A 33 kg hydraulic power unit hangs high on a steel post, and this part joins the two. Take the post's back corner as the datum: the side and the 112 mm wide back meet there at 109 degrees, with an outside bend radius of 15 mm. The unit's foot stands upright and parallel to the side, with its middle 35 mm along the side from the corner. The foot is 160 mm wide and 130 mm high, and has four 9 mm holes, 124 mm apart across and 76 mm in height. The motor's axis is 95 mm in front of the foot, and the motor shakes whenever it runs. Bolts must go in from behind after the part is on the post. The yearly need is 400.

Centred 35 mm from the corner, a 160 mm wide bracket overhangs the post's side by 45 mm. Welded to the side alone, that part would have nothing behind it while the motor shakes. So I make a channel whose two flanges are notched to saddle the corner: they bear on the side, and tails reach 63 mm along the back. Welds on both faces hold it.

It is laser cut from 8 mm S355 and bent twice, 180 mm high, with an 18 mm inside radius. The notch has the post's own 15 mm corner radius. The mounting face stands 45 mm off the post's side, which leaves 37 mm behind the plate. A 1 in bolt with its head is 30.6 mm long, so it can be put in from there. The four 9 mm holes match the foot.

The part in CadQuery (millimetres):

```python
"""Unit bracket. Its flanges saddle the leg's corner and are welded to its side and back, so that the motor doesn't shake it

The origin is the middle of the mounting face, with x away from the leg's side and z up; the leg's back corner is at x = -45, y = -35.
"""

from math import radians, tan
import cadquery as cq

SHEET = 5
BEND_R = 10  # inside radius of the leg's bends, in its 5 mm sheet
LEG_FLARE = 19
BRACKET_W = 160
BRACKET_H = 180
BRACKET_D = 45
UNIT_GRID = (124, 76)
UNIT_HOLE = 9
BRACKET_T, BRACKET_R, BRACKET_TAIL, UNIT_Y = 8, 18, 60, 35  # the tails lie on the leg's back; the unit's middle from that corner


def bracket_notch():
    """The leg's corner, as it is cut from each flange of the unit bracket."""
    tip = -BRACKET_D - BRACKET_TAIL
    return (
        cq.Workplane("XY")
        .polyline([
            (-BRACKET_D, -UNIT_Y),
            (-BRACKET_D, BRACKET_W / 2),
            (tip, BRACKET_W / 2),
            (tip, -UNIT_Y - BRACKET_TAIL * tan(radians(LEG_FLARE))),
        ])
        .close()
        .extrude(BRACKET_H, both=True)
        .edges("|Z").edges(">X").edges("<Y")
        .fillet(BEND_R + SHEET)
    )


tip = -BRACKET_D - BRACKET_TAIL
inside = (
    cq.Workplane("XY", origin=(tip, 0, 0))
    .box(-tip - BRACKET_T, BRACKET_W, BRACKET_H - 2 * BRACKET_T, centered=(False, True, True))
    .edges("|Y and >X")
    .fillet(BRACKET_R)
)
bracket = (
    cq.Workplane("XY", origin=(tip, 0, 0))
    .box(-tip, BRACKET_W, BRACKET_H, centered=(False, True, True))
    .edges("|Y and >X")
    .fillet(BRACKET_R + BRACKET_T)
    .cut(inside)
    .cut(bracket_notch())
    .copyWorkplane(cq.Workplane("YZ"))
    .rarray(*UNIT_GRID, 2, 2)
    .hole(UNIT_HOLE, BRACKET_T)
)

result = bracket
```
